This deck closes a soccer robot's drive bay and carries its electronics and handle. Origin at the robot's centre, ball side −x, mm.

- Side wall: inside radius 107. Front wall: back face radius 49 about (−105, ±20), straight between.
- 3 mm screws to parts below: radius 98 at ±20°, ±60°, ±100°, ±138.5°; (−57, ±53); (−50.3, ±53).
- To parts above: radius 59.5 about (17, 0) at 45°, 135°, 225°, 315°; handle (±4, ±69.5), where (4, 69.5) is a spare; sensor posts at (−50.5, 0), (84.5, 0), (0, ±84.5), each also 22.3 to either side.
- Plugs of 8.2 x 6 rise near the rim at 0° and ±120°, and 63.5 from (17, 0) at ±154°. One of 10.2 x 5.2, in a grommet for a 16 mm hole, rises at (38, 74).
- A ring, open at those plugs, covers radii 43.5 to 64 about (17, 0); air rises inside.
- Handle pull: 32 N.
- Two a year.

The deck has to be flat, stiff and full of accurately placed holes, and only two are needed a year. Laser-cut 5052 aluminium, 1.5 mm thick and painted, does that with no tooling.

The outline stays 0.4 mm inside both walls, so the deck is 213.2 mm across and lifts out with the walls in place. All screw holes are 3.4 mm, which gives 3 mm screws some play between many printed neighbours.

Seven slots of 39 x 12 mm lie on a radius of 96, every 40 degrees. The three at 0° and ±120° pass the plugs there. Together the seven save about 12 g (7 x 437 mm² x 1.5 mm x 2.68 g/cm³). They fall midway between the rim screws.

Two slots of 17 x 10 mm pass the inner plugs. The 90 mm hole about (17, 0) lets air up, and the ring still covers its edge by 1.5 mm.

CAD program (CadQuery, mm):

```python
"""Upper deck."""

import math
import cadquery as cq

M3_CLEAR = 3.4
DECK_R = 107
DECK_T = 1.5
DECK_PLAY = 0.4  # between a deck's edge and the skirt or front wall, so that a deck comes out with them in place
WALL_T = 1  # skirt and front wall
RECESS_X, RECESS_FLAT, RECESS_R = -57, 20, 48  # the face that the ball meets: its back, half of its flat, its arcs; the league allows a depth of 30
RECESS_CENTRE = (RECESS_X - RECESS_R, RECESS_FLAT)
POST_CIRCLE_R, POST_BEARINGS = 98, (20, 60, 100, -100, -60, -20)
SLOT_CIRCLE_R, SLOT_L, SLOT_W, SLOT_BEARINGS = 96, 39, 12, (0, 40, 80, 120, -120, -80, -40)
SPARE_HOLES = ((-65.5, 61), (-65.5, 67.5), (-36.5, -61))
GROMMET_AT = (38, 74)
GROMMET_HOLE = 16
VENT_D = 90  # lets air up under the main board; the shade's floor covers its edge
TIP_SCREW_BEARING = 138.5
GATE_SCREWS_X, GATE_SCREW_Y = (-57, -50.3), 53
STACK_X = 17
STACK_SCREW_R, STACK_SCREW_BEARINGS = 59.5, (45, 135, 225, 315)
RECEIVERS = 14
LEAD_SLOT_BEARING, LEAD_SLOT_R, LEAD_SLOT = 180 - 360 / RECEIVERS, 63.5, (17, 10)  # the bay's sensor plugs come up here, outside the shade
END_POST_H = 47
SIDE_POST_H = 50.5
SENSOR_POSTS = {"front": (180, 50.5, END_POST_H), "rear": (0, 84.5, END_POST_H), "left": (-90, 84.5, SIDE_POST_H), "right": (90, 84.5, SIDE_POST_H)}  # bearing, radius, height
FOOT_SCREW = 22.3
PILLAR_Y = 69.5
PILLAR_X = 4


def polar(r, bearing, centre=(0, 0)):
    return centre[0] + r * math.cos(math.radians(bearing)), centre[1] + r * math.sin(math.radians(bearing))


def turned(r, bearing, centre=(0, 0)):
    return cq.Location(cq.Vector(*polar(r, bearing, centre)), cq.Vector(0, 0, 1), bearing)


def both_sides(points):
    return [(x, side * y) for side in (1, -1) for x, y in points]


TIP_SCREW = polar(POST_CIRCLE_R, TIP_SCREW_BEARING)
POST_HOLES = [polar(POST_CIRCLE_R, a) for a in POST_BEARINGS]
TIP_HOLES = both_sides([TIP_SCREW])
GATE_HOLES = both_sides([(x, GATE_SCREW_Y) for x in GATE_SCREWS_X])
LEAD_SLOTS = [turned(LEAD_SLOT_R, side * LEAD_SLOT_BEARING, (STACK_X, 0)) for side in (1, -1)]
BOARD_HOLES = [polar(STACK_SCREW_R, a) for a in STACK_SCREW_BEARINGS]
STACK_HOLES = [(STACK_X + x, y) for x, y in BOARD_HOLES]
FOOT_HOLES = [polar(side * FOOT_SCREW, a + 90, polar(r, a)) for a, r, _ in SENSOR_POSTS.values() for side in (1, -1)]
STEM_HOLES = [polar(r, a) for a, r, _ in SENSOR_POSTS.values()]
HANDLE_HOLES = both_sides([(-PILLAR_X, PILLAR_Y), (PILLAR_X, PILLAR_Y)])


def deck_blank():
    recess_r = RECESS_R + WALL_T + DECK_PLAY
    recess = (
        cq.Workplane("XY")
        .center(RECESS_CENTRE[0], 0)
        .slot2D(2 * RECESS_FLAT + 2 * recess_r, 2 * recess_r, 90)
        .extrude(DECK_T)
    )
    return (
        cq.Workplane("XY")
        .circle(DECK_R - DECK_PLAY)
        .extrude(DECK_T)
        .cut(recess)
        .edges("|Z")
        .edges("<X")
        .fillet(1)
        .pushPoints([*POST_HOLES, *TIP_HOLES])
        .circle(M3_CLEAR / 2)
        .cutThruAll()
    )


result = (
    deck_blank()
    .pushPoints([turned(SLOT_CIRCLE_R, a) for a in SLOT_BEARINGS])
    .slot2D(SLOT_L, SLOT_W, 90)
    .cutThruAll()
    .pushPoints([*STACK_HOLES, *HANDLE_HOLES, *FOOT_HOLES, *GATE_HOLES, *SPARE_HOLES, *STEM_HOLES])
    .circle(M3_CLEAR / 2)
    .cutThruAll()
    .pushPoints([GROMMET_AT])
    .circle(GROMMET_HOLE / 2)
    .cutThruAll()
    .pushPoints([(STACK_X, 0)])
    .circle(VENT_D / 2)
    .cutThruAll()
    .pushPoints(LEAD_SLOTS)
    .slot2D(*LEAD_SLOT)
    .cutThruAll()
)
```
